- Removable closure for an inspection opening in the back wall of a robot's elbow.
- Datum: centre of the opening, on a flat machined pad.
- Opening: 88 wide, 136 high, corners R12.
- Four M5 threads at ±52 across and ±76 up.
- Pad: 124 by 172 mm, with draft that brings its height down to 168.8 mm at the long sides; stay inside it.
- A soft seal lies between, 1 mm thick when free and 0.8 when squeezed.
- Nothing inside comes through the opening, and nothing mounts on the cover.
- Workshop dust, chips and splashes; an occasional push by hand.
- Make 400 a year.

Nothing stands out of the opening, so a flat plate is enough and needs no tool. I cut it by laser from 2 mm 5052 sheet, which resists corrosion where the paint gets chipped, and paint it.

At 120 by 168 mm it keeps 2 mm inside the pad at the long sides and in the middle of the ends, and 0.6 mm near the corners, where the pad has draft. It overlaps the opening by 16 mm on each side. The eight screw holes, one at each corner and one in the middle of each side, are 5.5 mm and sit in the middle of that overlap, 8 mm from the edges. The corners are rounded to 8 mm.

The weak spot is the long side, where thin sheet can bow between the screws. With screws at the corners only, they would be 152 mm apart. The seal needs 0.2 mm of squeeze, and four screws wouldn't give it there. Even soft sponge then pushes back with about 0.04 N/mm², or 0.64 N per mm along the 16 mm overlap, which would bow half the plate's width by 5 × 0.64 × 152⁴ / (384 × 70,000 × 40) = 1.6 mm. So the cover has one more M5 screw in the middle of each side, at (±52, 0) and (0, ±76), eight in all. That halves the span to 76 mm and cuts the bow to 1.6 / 2⁴ = 0.1 mm, which leaves the seal half its squeeze. The pad has threads for the corners only, so I ask the housing's designer for four more at those places, M5 and right through the wall. Of the seal's designer I ask four more holes of 5.2 mm to match, and closed-cell sponge, as solid rubber pushes back over ten times as hard. The splash test has to confirm it.

The part in CadQuery (millimetres):

```python
"""Rear cover. z = 0 is its inner face, which lies 0.8 mm outside the pad, on the squeezed seal."""

import cadquery as cq

CLEARANCE = {3: 3.4, 4: 4.5, 5: 5.5, 6: 6.6, 8: 9, 10: 11, 12: 13.5, 16: 18}
COVER_SHEET = 2
REAR_COVER, REAR_LAND = (120, 168), 16


def corners(x, y, centre=(0, 0)):
    return [(centre[0] + a * x, centre[1] + b * y) for a, b in ((1, -1), (1, 1), (-1, 1), (-1, -1))]


SCREW_X, SCREW_Y = [(size - REAR_LAND) / 2 for size in REAR_COVER]
REAR_SCREWS = [*corners(SCREW_X, SCREW_Y), (SCREW_X, 0), (0, SCREW_Y), (-SCREW_X, 0), (0, -SCREW_Y)]  # those in the middle of the sides keep the sheet from bowing off the seal

cover = (
    cq.Workplane("XY")
    .box(*REAR_COVER, COVER_SHEET, centered=(True, True, False))
    .edges("|Z")
    .fillet(8)
    .faces(">Z")
    .workplane(origin=(0, 0, COVER_SHEET))
    .pushPoints(REAR_SCREWS)
    .hole(CLEARANCE[5])
)

result = cover
```
